- Seals a power socket against the flat top of an aluminium motor frame, to IP65.
- Datum: the middle of the frame's cable window, which is 14.4 x 6.4 mm with 2 mm corners.
- Two M2 screws at 10.6 mm to each side, on the window's long centre line. Their threads open into the motor, so water must not reach them either. Sealing washers under their heads stop what would run down the screws; the gasket has to stop what creeps in under the base.
- The socket's base covers 27 x 16.4 mm. Its underside can be recessed to suit the gasket, leaving 0.8 mm of height when the base stands on the frame.
- Up to about 90 °C; traces of oil.
- 20,000 a year.

A flat seal of constant thickness is cheapest die-cut from sheet, and NBR stands the oil and the warmth. The sheet is 1 mm thick in a gap of 0.8 mm, so it is squeezed by a fifth whatever the screws' torque, because the socket stops on metal.

Since the screw threads lead inside, the gasket goes round both screws as well as the window. That sets its length at 26.2 mm, with 1.4 mm of rubber beyond each 2.2 mm screw hole. At 12 mm wide it keeps 2.8 mm beside the window, and between window and screw holes 2.3 mm.

The corners are cut off at 3.8 mm. The socket's base then has solid corners to stand on, so it doesn't rock on the rubber when one screw is tightened first.

CAD program (FreeCAD, mm):

```python
"""Socket gasket."""

import math
import FreeCAD as App
import Part
from FreeCAD import Vector

WINDOW = (14.4, 6.4, 2)  # it passes the plugs of the inner leads
SOCKET_SCREWS = 21.2
SOCKET_SCREW_HOLE_D = 2.2
SOCKET_GASKET = (26.2, 12, 1)
SOCKET_GASKET_CORNER = 3.8


def half_turn(corners):
    """The corners, and again after a half turn about the axis."""
    return corners + [(-x, -y, radius) for x, y, radius in corners]


def outline(corners):
    """A face through corners (x, y, radius)."""
    points = [Vector(x, y, 0) for x, y, radius in corners]
    arcs = []
    for before, here, after, corner in zip(points[-1:] + points, points, points[1:] + points[:1], corners):
        radius = corner[2]
        back, on = (before - here).normalize(), (after - here).normalize()
        half = back.getAngle(on) / 2
        run = radius / math.tan(half)
        crown = here + (back + on).normalize() * (radius / math.sin(half) - radius)
        arcs.append((here + back * run, crown, here + on * run))
    edges = []
    for (start, crown, end), following in zip(arcs, arcs[1:] + arcs[:1]):
        edges.append(Part.Arc(start, crown, end).toShape())
        edges.append(Part.LineSegment(end, following[0]).toShape())
    return Part.Face(Part.Wire(edges))


def socket_gasket_outline():
    """It surrounds the window and both screws."""
    x, y, corner = SOCKET_GASKET[0] / 2, SOCKET_GASKET[1] / 2, SOCKET_GASKET_CORNER
    end = [(x - corner, -y, 2), (x, corner - y, 2), (x, y - corner, 2), (x - corner, y, 2)]
    return outline(half_turn(end))


thickness = SOCKET_GASKET[2]
gasket = socket_gasket_outline().extrude(Vector(0, 0, thickness))

x, y, radius = WINDOW[0] / 2, WINDOW[1] / 2, WINDOW[2]
window = outline(half_turn([(x, -y, radius), (x, y, radius)]))
gasket = gasket.cut(window.extrude(Vector(0, 0, thickness)))

for x in (-SOCKET_SCREWS / 2, SOCKET_SCREWS / 2):
    gasket = gasket.cut(Part.makeCylinder(SOCKET_SCREW_HOLE_D / 2, thickness, Vector(x, 0, 0)))

result = gasket
Part.show(result)
```
